Where the raised breaker box of a rack PDU meets its main channel, one part must join the two and close the front. x is from the cord end, z from the back.

- Channel: its back runs on under the box, but its full sides start at x 334.3, 48.4 apart inside and 50.8 high, countersunk M3 holes each side at x 340, z 13 and 37.
- Box cover: ends at x 334, also 48.4 inside, countersunk M3 holes each side at x 290, z 34. Below z 13.3 other flanges line its walls.
- First outlet moulding: starts at x 355.
- Step plate: its foot lies under this part's front, with an M3 thread at x 340 on the centreline. When pushed, its two lower edges (x 306 to 330, z 40.2, against the cover's walls) press toward the back with 120 N each.

The press brake can't fold deep, narrow U sections. 4,000 a year.

A U of 1.2 mm DC01 steel, 48 mm wide, fits inside the channel with its web level with the rims. It fills x 334.3 to 354.7. Its legs are 46.8 mm deep and 45.6 apart inside. It is formed in a die and powder coated.

To reach the cover's screws, an arm runs from each leg back to x 284. The arms are 12 mm high, from z 28 to 40. That clears the flanges below and puts their top edges 0.2 mm under the step plate, so they also carry its load.

Taken as a plain cantilever, an arm sees 120 N × 28 mm = 3,400 N mm at its root. The section modulus is 1.2 × 12² / 6 = 28.8 mm³, which gives 118 MPa, below the steel's yield of at least 140. The screw at the arm's far end lowers that.

Six drawn collars carry the M3 side threads. One countersunk hole in the web takes the step plate's screw.

This part can be touched, mains wires pass behind it, and it has no earth lead, so its screws must earth it to the channel. Coated all over, it would have no sure path. All six M3 threads are therefore masked from the powder coat, and the channel's designer is asked to mask the four 5.1 mm countersinks at x 340, so that the screws there join bare steel to bare steel. The countersink in the web is masked too, and the step plate's designer is asked to mask that plate's M3 thread: this screw is the plate's only sure path to earth.

The part in CadQuery (millimetres):

```python
"""First bridge. Its two arms reach into the breaker cover and tie it to the channel."""

import cadquery as cq

WIDTH = 50.8
DEPTH = 50.8
BOX_LENGTH = 334
SEAM = 0.3
SHEET = 1.2
BEND_R = 1.2
HALF = WIDTH / 2
INNER = HALF - SHEET - 0.2  # half the width over the legs, which nest in the channel
SINK_D, SINK_HOLE, COLLAR_H = 5.1, 3.4, 1.1
EAR_Z = 4
EAR = 6
STEP_X, ARM_SCREW, ARM_Z = 340, (290, 34), (28, 40)
STEP_SCREWS = [(STEP_X, 13), (STEP_X, 37)]
BANK_X = [355, 560, 927, 1132, 1337, 1542]


def block(x0, x1, half, z0, z1, r):
    """A block along x, its two upper edges rounded."""
    return (
        cq.Workplane("XY", origin=(x0, 0, z0))
        .box(x1 - x0, 2 * half, z1 - z0, centered=(False, True, False))
        .edges("|X and >Z")
        .fillet(r)
    )


def channel(x0, x1, half, web, rim):
    """A U along x, the outside of its web at z = web."""
    outside = block(x0, x1, half, rim, web, BEND_R + SHEET)
    inside = block(x0, x1, half - SHEET, rim, web - SHEET, BEND_R)
    return outside.cut(inside)


def pins(points, d, s):
    """Cylinders that reach inward from the outside of one leg."""
    return (
        cq.Workplane("XZ", origin=(0, s * INNER, 0))
        .pushPoints(points)
        .circle(d / 2)
        .extrude(s * (SHEET + COLLAR_H))
    )


SIDE_START = BOX_LENGTH + SEAM

bridge = channel(SIDE_START, BANK_X[0] - SEAM, INNER, DEPTH, EAR_Z)

for s in (-1, 1):
    arm_start = ARM_SCREW[0] - EAR
    arm = cq.Workplane("XY", origin=(arm_start, s * (INNER - SHEET / 2), ARM_Z[0])).box(
        SIDE_START - arm_start, SHEET, ARM_Z[1] - ARM_Z[0], centered=(False, True, False)
    )
    bridge = bridge.union(arm)

    # Drawn collars, tapped M3; the threads are masked from the powder coat, to earth the part.
    screws = STEP_SCREWS + [ARM_SCREW]
    bridge = bridge.union(pins(screws, 3 + SHEET, s)).cut(pins(screws, 3, s))

# The step plate's screw; its countersink is masked too, to earth that plate.
bridge = (
    bridge.copyWorkplane(cq.Workplane("XY", origin=(STEP_X, 0, DEPTH)))
    .pushPoints([(0, 0)])
    .cskHole(SINK_HOLE, SINK_D, 90)
)

result = bridge
```
